Under a drone's belly, a socket holds each landing leg. Crews pull a damaged leg out by hand and push in a new one.

Datum: the point where the leg's axis meets the belly's flat underside; x outward along the belly, y along the fuselage.

- Leg: 25 mm tube, leaning 27° outward from the vertical. Its top end lies 16 mm down the leg from the datum. A slot across that end, 4.1 mm wide and 6 mm deep, runs along y to stop it turning.
- Belly: 2 mm plastic, backed inside by a 6 mm metal foot. M4 clearance holes at x −2 and 8 mm, y ±8.2 mm; screws come from inside.
- Skid: 252 mm down the leg. In the worst 3 g landing, 291 N pushes up on one end of the skid, 164 mm from the leg along y.
- Mud and rain. 800 a year.

The skid stands 114 mm outboard of the datum and its end 164 mm along y, so 291 N tips the socket both outward and lengthwise. Shared among the four screws, that pulls about 1.5 kN on the worst one. M4 threads, 7.5 mm deep in 6061-T6, hold that.

The body is milled: 31 mm across, 40 mm long on the axis, with the top cut at 27° to lie flat on the belly. Its 25.1 mm bore is 24 mm deep, with a wall of nearly 3 mm. A 4 mm cross hole near the bore's end takes a pin, which engages the leg's slot.

For removal by hand, the outer side has a lug with a 1.5 mm slit and an M4 hole for a wing screw. One side of the lug is threaded and the other clear, so the screw draws the slit shut on the tube.

The model, in FreeCAD:

```python
"""Leg socket. z runs up the leg from the middle of the slanted top face, x outward."""

import math
import FreeCAD as App
import Part
from FreeCAD import Vector

PITCH = {2: 0.4, 2.5: 0.45, 3: 0.5, 4: 0.7}
CLEAR = {2: 2.4, 2.5: 2.9, 3: 3.4, 4: 4.5}
LEAD_IN = 0.4
TUBE_D = 25
SLIT = 1.5
SPLAY = 27
LEG_SOCKET_D, LEG_SOCKET_L, LEG_DEPTH, LEG_LUG = 31, 40, 24, 18
LEG_SCREWS = [(x, y) for x in (-2, 8) for y in (-8.2, 8.2)]  # from the middle of the socket's top face
LEG_KEY_D = 4
LEG_KEY_Z = -19.5
LEG_CLAMP = (20, -31)
SAW_D, SAW_AT = 50, (32, -31)  # the slit's round end
UP = Vector(0, 0, 1)


def tan(degrees):
    return math.tan(math.radians(degrees))


def boss(d, at, along, length, lean=0):
    """A round boss from a point; with lean it narrows on its way."""
    if lean:
        return Part.makeCone(d / 2, d / 2 - length * tan(lean), length, at, along)
    return Part.makeCylinder(d / 2, length, at, along)


def seat(d, at, along, depth):
    """A bore with a lead-in chamfer."""
    return [boss(d, at, along, depth), boss(d + 2 * LEAD_IN, at, along, LEAD_IN, 45)]


def tapped(m, at, along, depth):
    """A blind thread, with three pitches of the tap drill's hole under it."""
    core, floor = m - PITCH[m], depth + 3 * PITCH[m]
    return [
        boss(m, at, along, depth),
        boss(core, at, along, floor),
        boss(core, at + along * floor, along, 0.29 * core, 59),
    ]


def lug_section(z):
    """The socket's circle with the clamping lug, its inner corners rounded."""
    radius, corner = LEG_SOCKET_D / 2, 3.2
    cy = 7 + corner
    cx = math.sqrt((radius + corner) ** 2 - cy ** 2)
    centre = Vector(cx, cy, z)
    flat = Vector(cx, 7, z)
    scale = radius / (radius + corner)
    rim = Vector(cx * scale, cy * scale, z)
    middle = centre + ((flat - centre) + (rim - centre)).normalize() * corner

    def other(p):
        return Vector(p.x, -p.y, p.z)

    end = Vector(25, 7, z)
    curves = [
        Part.Arc(rim, Vector(-radius, 0, z), other(rim)),
        Part.Arc(other(rim), other(middle), other(flat)),
        Part.LineSegment(other(flat), other(end)),
        Part.LineSegment(other(end), end),
        Part.LineSegment(end, flat),
        Part.Arc(flat, middle, rim),
    ]
    return Part.Face(Part.Wire([c.toShape() for c in curves]))


LEG_FACE = App.Placement(Vector(0, 0, 0), App.Rotation(Vector(0, 1, 0), SPLAY))  # the belly, as the socket sees it

bottom = Vector(0, 0, -LEG_SOCKET_L)
leg_socket = lug_section(-LEG_SOCKET_L).extrude(UP * LEG_LUG)
leg_socket = leg_socket.fuse(boss(LEG_SOCKET_D, bottom, UP, LEG_SOCKET_L + 12)).removeSplitter()
belly = Part.makeBox(100, 100, 50, Vector(-50, -50, 0)).transformed(LEG_FACE.toMatrix())
leg_socket = leg_socket.cut(belly)

clamp = Vector(LEG_CLAMP[0], 0, LEG_CLAMP[1])
holes = seat(TUBE_D + 0.1, bottom, UP, LEG_DEPTH)
holes.append(boss(LEG_KEY_D, Vector(0, -LEG_SOCKET_D, LEG_KEY_Z), Vector(0, 1, 0), 2 * LEG_SOCKET_D))
holes.append(boss(SAW_D, Vector(SAW_AT[0], -SLIT / 2, SAW_AT[1]), Vector(0, 1, 0), SLIT))
holes.append(boss(CLEAR[4], clamp, Vector(0, 1, 0), 7))
holes.append(boss(4, clamp, Vector(0, -1, 0), 7))
inward = LEG_FACE.Rotation.multVec(Vector(0, 0, -1))
for x, y in LEG_SCREWS:
    holes += tapped(4, LEG_FACE.multVec(Vector(x, y, 0)), inward, 7.5)
for hole in holes:
    leg_socket = leg_socket.cut(hole)

result = leg_socket.removeSplitter()
Part.show(result)
```
